Two 18650 cells lie end to end in a battery pack, and this part joins the positive cap of one to the flat can of the next. It carries up to 16 A for minutes, and passes on the light end push that holds the row together.

Datum: the common axis. The cans are 18.4 mm in diameter. The cap is 6.6 mm across and 1.2 mm proud of its shoulder, which carries a 0.3 mm insulating ring.

The board also measures the voltage between the cells here, at a few milliamperes. Its near face is 9.9 mm from the axis, and it is 1 mm thick with 1.7 mm free behind.

Both cell ends must be open to the welder while they are joined. Nothing may rise above the cans on the side away from the board. 50,000 a year.

Once the cells are in line nobody can reach between them. So the strip is welded flat, with the cells side by side, and then folded. About 18.7 mm of strip lies between the weld centres, just over one can diameter.

It is nickel-plated soft copper, 11 x 0.3 mm, which gives 4.8 A/mm² at 16 A. Folded, the legs lie on each other, 0.6 mm thick in all, so the end push goes straight through.

The fold is a teardrop with an inner radius of 0.3 mm, one thickness, because a dead-flat fold could crack. It bulges toward the capped cell, where the shoulder lies back, and clears the ring by 0.3 mm. It ends 9.2 mm from the axis, level with the top of the cans.

One leg runs on as a tap 2 mm wide, through the board and 1 mm beyond it for solder. It only senses voltage, so it can be thin.

CAD program (CadQuery, mm):

```python
"""Series link. Welded to both cells side by side, then folded until its legs bear on each other. The thin tap only senses the midpoint."""

import cadquery as cq

CELL_D = 18.4
CAP_H = 1.2
AXIS_Y = 15.6
STRIP_T, STRIP_W, STRIP_R, STRIP_PAST = 0.3, 11, 0.6, 5
FOLD_Y, FOLD_R, FLAT_Y, TAP_W = 9.2, 0.3, 4, 2
LINK_T = 2 * STRIP_T
CUSHION_T = 0.5
BARRIER_T = 0.2
BOARD_T = 1
BOARD_Y = AXIS_Y - CELL_D / 2 - CUSHION_T - BARRIER_T
SOLDER_TIP = 1
TIP_Y = BOARD_Y - BOARD_T - SOLDER_TIP


def link_outline(end):
    """The corners of the link's tap and its strip, as far as y = end."""
    side = [(TAP_W / 2, TIP_Y - AXIS_Y), (TAP_W / 2, -STRIP_PAST), (STRIP_W / 2, -STRIP_PAST), (STRIP_W / 2, end)]
    return side + [(-x, y) for x, y in reversed(side)]


outer = FOLD_R + STRIP_T
eye_y, eye_z = FOLD_Y - outer, LINK_T - outer
outline = (
    cq.Workplane("XY")
    .polyline(link_outline(AXIS_Y))
    .close()
    .extrude(CAP_H, both=True)
    .edges("|Z")
    .fillet(STRIP_R)
)
link = (
    cq.Workplane("YZ")
    .polyline([(-AXIS_Y, STRIP_T), (-STRIP_PAST, STRIP_T), (-STRIP_PAST, 0), (FLAT_Y, 0), (eye_y, eye_z - outer), (eye_y, LINK_T), (-AXIS_Y, LINK_T)])
    .close()
    .extrude(STRIP_W / 2, both=True)
    .moveTo(eye_y, eye_z)
    .circle(outer)
    .extrude(STRIP_W / 2, both=True)
    .moveTo(eye_y, eye_z)
    .circle(FOLD_R)
    .extrude(STRIP_W / 2, combine="cut", both=True)
    .polyline([(FLAT_Y, STRIP_T), (eye_y, eye_z - FOLD_R), (eye_y, STRIP_T)])
    .close()
    .extrude(STRIP_W / 2, combine="cut", both=True)
    .intersect(outline)
)

result = link
```
